Behind a bank of feeders, a curved deflector of 1 mm stainless sheet, 836 mm wide, turns spent tape down into a cutter. It needs something to hang on, and the same piece should carry the tray for rejected parts.

Measure from the rear face (y = 0) and the underside (z = 0) of the aluminium sole on which the bank stands. That face is 44 mm high and has M5 threads at x = ±250, z = 25. The deflector's plumb run has its back at y = 49, from z = 150 to z = 264. Below, it slopes forward to y = -26, z = 46, and must stay free. The tray, 180 x 68 mm, needs a level seat at z = 265, from y = 60 to y = 128. Expect a careless hand to press on the seat's edge with 50 N.

The strip lanes begin at y = 200, and a camera passes at z = 315. Deflector and chute stay together for good. 120 a year.

Foot, slope, upright and shelf follow one another in a single line, so this is one sheet with three bends, laser cut and folded, the same section over its whole 844 mm.

The foot lies on the sole under two M5 screws. The slope leans back under the deflector's own slope and stays clear of it. The upright's front face is at y = 49, where the deflector's back lies flat on it for spot welding. That is why the chute is 304 too, and only passivated: like metals weld well, and a coating would spoil the spots.

The shelf's top is at z = 265 and runs back to y = 135, 7 mm past the tray. A hand's 50 N there bends the foot with 50 x 134 = 6,700 N mm. On a 2 mm sheet 844 mm wide that is 12 MPa if the whole width shares it, so 2 mm leaves plenty for the places near the screws that carry more.

The model, in FreeCAD:

```python
"""Tape chute, drawn about the machine's origin: the sole's rear face lies at y = -520 and its underside at z = 605."""

import math

import FreeCAD as App
import Part
from FreeCAD import Vector

RIGHT = Vector(1, 0, 0)
BACK = Vector(0, 1, 0)
CLEARANCE = {3: 3.4, 4: 4.5, 5: 5.5, 6: 6.6, 8: 9, 10: 11, 16: 17.5}

SHEET = 2
SOLE_Y = (-910, -520)
CHUTE = [(SOLE_Y[1] + 1, 612), (SOLE_Y[1] + 1, 665), (-470, 735), (-470, 869), (-385, 869)]
BLADE_X = 422
CHUTE_SCREWS = [Vector(x, SOLE_Y[1] + SHEET, 630) for x in (-250, 250)]


def outline(points):
    """A face through (point, corner radius)."""
    corners = []
    for i, (point, radius) in enumerate(points):
        if not radius:
            corners.append([point])
            continue
        to_last = (points[i - 1][0] - point).normalize()
        to_next = (points[(i + 1) % len(points)][0] - point).normalize()
        half = to_last.getAngle(to_next) / 2
        reach = radius / math.tan(half)
        middle = (to_last + to_next).normalize() * (radius / math.sin(half) - radius)
        corners.append([point + to_last * reach, point + middle, point + to_next * reach])

    edges = []
    for corner, following in zip(corners, corners[1:] + corners[:1]):
        if len(corner) == 3:
            edges.append(Part.Arc(*corner).toShape())
        edges.append(Part.LineSegment(corner[-1], following[0]).toShape())
    return Part.Face(Part.Wire(edges))


def folded(path, t=SHEET):
    """The section of a bent sheet along its middle line, (y, z); the bends' inside radius is t."""
    points = [Vector(0, y, z) for y, z in path]
    ways = [(b - a).normalize() for a, b in zip(points, points[1:])]
    faces = {1: [], -1: []}
    for point, before, after in zip(points, ways[:1] + ways, ways + ways[-1:]):
        mitre = RIGHT.cross(before + after) * (t / 2 / (1 + before.dot(after)))
        turn = before.cross(after).x
        for side, face in faces.items():
            radius = 0 if abs(turn) < 1e-6 else t if turn * side > 0 else 2 * t
            face.append((point + mitre * side, radius))
    return outline(faces[-1] + faces[1][::-1])


def clear(part, d, grip, out, seats):
    """Clearance holes for screws that pass through the part."""
    return part.cut([Part.makeCylinder(CLEARANCE[d] / 2, grip, p - out * grip, out) for p in seats])


section = folded(CHUTE).translated(RIGHT * -BLADE_X)
chute = section.extrude(RIGHT * (2 * BLADE_X))
chute = clear(chute, 5, SHEET, BACK, CHUTE_SCREWS)

result = chute
Part.show(result)
```
